A valve box on a lifting arm needs a lid that one person can take off with one hand on the screwdriver. The box is an open tray of powder-coated sheet, 310 wide and 380 high outside. In its roof are two M4 threads, 100 mm to each side of the middle and 12 mm behind the front rim. Tubes inside end 5 mm short of the rim.

The lid also carries a pressure gauge with an M52 body, 28 mm deep behind the panel and held by a ring nut. Its centre is 40 mm above the middle. Behind it the box's other tubes stay 33 mm short of the rim, which is 8 mm clear of its body. The box stands upright in a dry workshop with some dust. We make 120 a year.

The lid is a shallow tray that slips over the rim, folded four times from 1.5 mm DC01 and powder coated. Outside it measures 314 × 384 mm, so inside it is 1 mm larger than the box each way, enough for the coating and for folding errors.

Its 25 mm skirt overlaps the box by 22 mm and keeps falling dust out. The skirt's upper side lies on the box's roof, so the lid hangs by itself while two screws go in from above. Their holes are 5.5 mm for M4, to take up the play, and sit 15 mm behind the lid's face.

The face stands 1.5 mm clear of the rim, so the rim does not foul the inside bend radius. The hole for the gauge is 52.5 mm. One of 52 mm would be too tight: an M52 thread can measure 51.97 mm, and 0.06 to 0.1 mm of powder on the hole's edge would leave only 51.8 to 51.88 mm. The larger hole keeps at least 52.3 mm under the powder, so the gauge goes in with 0.33 mm or more to spare.

The part in OpenSCAD (millimetres):

```openscad
// Box lid. The origin is the middle of its face, on the outside; y is up and z runs into the box. LID_SCREW_Z is measured from the back of the box, which is BOX_D deep.

$fn = 96;
eps = 0.01;

CLEAR_4 = 4.5;
BOX_W = 310;
BOX_H = 380;
BOX_D = 145;
SHEET_T = 1.5;
BEND_R = 1.5;
LID_D = 25;
LID_PLAY = 1;
LID_SCREW_X = 100;
LID_SCREW_Z = 133;
GAUGE_HOLE = 52.5;  // passes an M52 thread after powder coating
GAUGE_Y = 40;
SIDES = [-1, 1];

FOLD = BEND_R + SHEET_T;
LID_W = BOX_W + 2 * SHEET_T + LID_PLAY;
LID_H = BOX_H + 2 * SHEET_T + LID_PLAY;
LID_TOP = BOX_D + FOLD;

// A rounded rectangle, centred in x and standing on y = 0.
module rounded_rectangle(width, height, r) {
    translate([0, height / 2])
        offset(r = r)
            square([width - 2 * r, height - 2 * r], center = true);
}

// The section of a sheet folded to a U, open toward +y.
module channel(width, depth) {
    intersection() {
        difference() {
            rounded_rectangle(width, 2 * depth + 20, FOLD);
            translate([0, SHEET_T])
                rounded_rectangle(width - 2 * SHEET_T, 2 * depth, BEND_R);
        }
        translate([-width / 2, 0])
            square([width, depth]);
    }
}

difference() {
    union() {
        rotate([90, 0, 0])
            linear_extrude(height = LID_H - 2 * FOLD, center = true)
                channel(LID_W, LID_D);
        rotate([90, 0, 90])
            linear_extrude(height = LID_W - 2 * FOLD, center = true)
                channel(LID_H, LID_D);
    }

    translate([0, GAUGE_Y, -eps])
        cylinder(d = GAUGE_HOLE, h = SHEET_T + 2 * eps);

    for (s = SIDES)
        translate([s * LID_SCREW_X, LID_H / 2 + eps, LID_TOP - LID_SCREW_Z])
            rotate([90, 0, 0])
                cylinder(d = CLEAR_4 + LID_PLAY, h = 2 * SHEET_T + eps);
}
```
